Two single-acting cylinders raise the inner mast of a pallet truck. We need their moving rod, 600 a year.

Each rod pushes 18 kN at rated load. The relief valve opens at 180 bar. The barrel's bore is 45 mm, and seals and guides come in catalogue sizes.

From the rod's lower end, where a guide collar sits, to the separate end piece on top is 1,888 mm. An M12 screw comes up through the collar and reaches 20 mm into the rod. The end piece has a 20.03 mm spigot, 6 mm long, which is pressed in and carries the lead-in for the seals. An M12 bolt passes through it and reaches 28 mm into the rod. The top is held sideways by the mast. The rod slides through a polyurethane seal and stands in warehouse dust when raised.

Pressure sets the diameter. At 32 mm, 18 kN needs 224 bar, above the relief valve. At 40 mm it needs 143 bar, and 2.5 mm is left all round in the barrel.

Slenderness comes next. As a pin-ended column of 1,900 mm, a solid 40 mm bar buckles at about 72 kN, against 22.6 kN when the relief valve opens.

The rod is C45 bar, sawn to length, ground and hard-chromed, so that the seal runs on a smooth face that resists rust and grit. It stays plain over its whole length, because the end piece carries the lead-in.

Both ends are tapped M12, 24 mm deep below and 32 mm above. The upper hole opens into a reamed 20 mm seat, 7 mm deep, for the spigot. The bar is ground true to that seat, so end piece and rod line up under the seal.

CAD program (CadQuery, mm):

```python
"""Plunger. The seat for its end is reamed H7 and keeps the drill's point; the bar is ground true to it."""

import cadquery as cq

STROKE = 1420
UP = 1
DOWN = -1


def blind_thread(d, pitch, depth, z, way=UP):
    """A tapped hole, and its core hole three pitches deeper."""
    start = cq.Workplane("XY", origin=(0, 0, z))
    core_d = round(d - pitch + 0.001, 1)
    core = start.circle(core_d / 2).extrude(way * (depth + 3 * pitch))
    return start.circle(d / 2).extrude(way * depth).union(core)


INNER_Z1 = 2130
PLUNGER_D = 40
HEAD_Z = 1898
HEAD_H = 60
GLAND_IN = 28
GLAND_Z = HEAD_Z + HEAD_H
STOP_TUBE_L = 280
ROD_END_H, ROD_SPIGOT_D, ROD_SPIGOT_L = 12, 20, 6  # the plunger is longer than the lathe, so its lead-in is on a turned end that is pressed in
PLUNGER_Z = GLAND_Z - GLAND_IN - STROKE - STOP_TUBE_L

length = INNER_Z1 - ROD_END_H - PLUNGER_Z
seat = length - ROD_SPIGOT_L - 1
plunger = (
    cq.Workplane("XZ")
    .polyline([
        (0, 0),
        (PLUNGER_D / 2, 0),
        (PLUNGER_D / 2, length),
        (ROD_SPIGOT_D / 2, length),
        (ROD_SPIGOT_D / 2, seat),
        (0, seat - 0.3 * ROD_SPIGOT_D),
    ])
    .close()
    .revolve(360, (0, 0, 0), (0, 1, 0))
    .cut(blind_thread(12, 1.75, 24, 0))
    .cut(blind_thread(12, 1.75, 32, length, way=DOWN))
)

result = plunger
```
